A benchtop gantry looks down on its work with a fixed vision sensor, and this part holds the sensor's arm up. It stands on the top face of the front frame beam, a 40 x 40 mm profile with slot 8. The arm is the same profile; it runs level to the rear from the part's rear face, with its centre line 480 mm above the beam. Arm, sensor and fittings pull rearward over the work with 2.2 N m. The moving tool and its cables pass 25 mm behind the beam's centre line, so in the lower 330 mm nothing may stand out that far. The sensor's two cables come down the front. It is used indoors, must not shift once the sensor is calibrated, and 25 are needed a year.

Using the frame's own 40 x 40 mm slotted profile in 6063 means the same brackets and nuts fit, and the part needs nothing but two saw cuts. Its slots let the arm be moved up or down on site before calibration.

The length is 500 mm: 480 mm to the arm's centre plus half the arm, so the two finish level at the top. The rear face lies 20 mm from the beam's centre line, which leaves 5 mm to the passing tool and cables.

Stiffness is ample. The section has a second moment of about 10 cm⁴, so the arm's steady pull leans the top by 2200 × 480² / (2 × 69,000 × 102,000) = 0.04 mm. That lean is constant and calibration removes it. The slot lips are rounded to 0.5 mm, as hands and cables touch them.

CAD program (CadQuery, mm):

```python
"""Post."""

import math
import cadquery as cq

TAP_DRILL = {3: 2.5, 4: 3.3, 5: 4.2, 6: 5, 8: 6.8}
BEAM = 40
SLOT = (8.2, 4.5, 20.5, 8.4, 12.2)  # opening, lip, width, depth of its sides, depth
LIP_R = 0.5  # the lips of each slot are rounded where a hand meets them
CORE = 8  # thread that the core hole takes
POST_L = 500


def both_sides(half):
    """A closed outline from its right half."""
    return half + [(-x, y) for x, y in reversed(half) if x]


def t_slot():
    """The groove of a slotted profile, from its face at y = 0 upward."""
    opening, lip, width, side, depth = SLOT
    points = both_sides([(opening / 2, -1), (opening / 2, lip), (width / 2, lip), (width / 2, side), (width / 2 - depth + side, depth)])
    return cq.Workplane("XY").polyline(points).close().extrude(POST_L)


def at_lip(edge):
    """The slot's mouth edges lie just outside the circle that touches the faces."""
    center = edge.Center()
    return BEAM / 2 < math.hypot(center.x, center.y) < BEAM / 2 + 1


post = cq.Workplane("XY").box(BEAM, BEAM, POST_L, centered=(True, True, False)).edges("|Z").fillet(BEAM / 10)

slot = t_slot().translate((0, -BEAM / 2, 0))
for angle in range(0, 360, 90):
    post = post.cut(slot.rotate((0, 0, 0), (0, 0, 1), angle))
post = post.edges("|Z").filter(at_lip).fillet(LIP_R)

core = cq.Workplane("XY").circle(TAP_DRILL[CORE] / 2).extrude(POST_L)
pockets = cq.Workplane("XY").rarray(30, 30, 2, 2).rect(6, 6).extrude(POST_L).edges("|Z").fillet(1.5)
post = post.cut(core).cut(pockets)

result = post
```
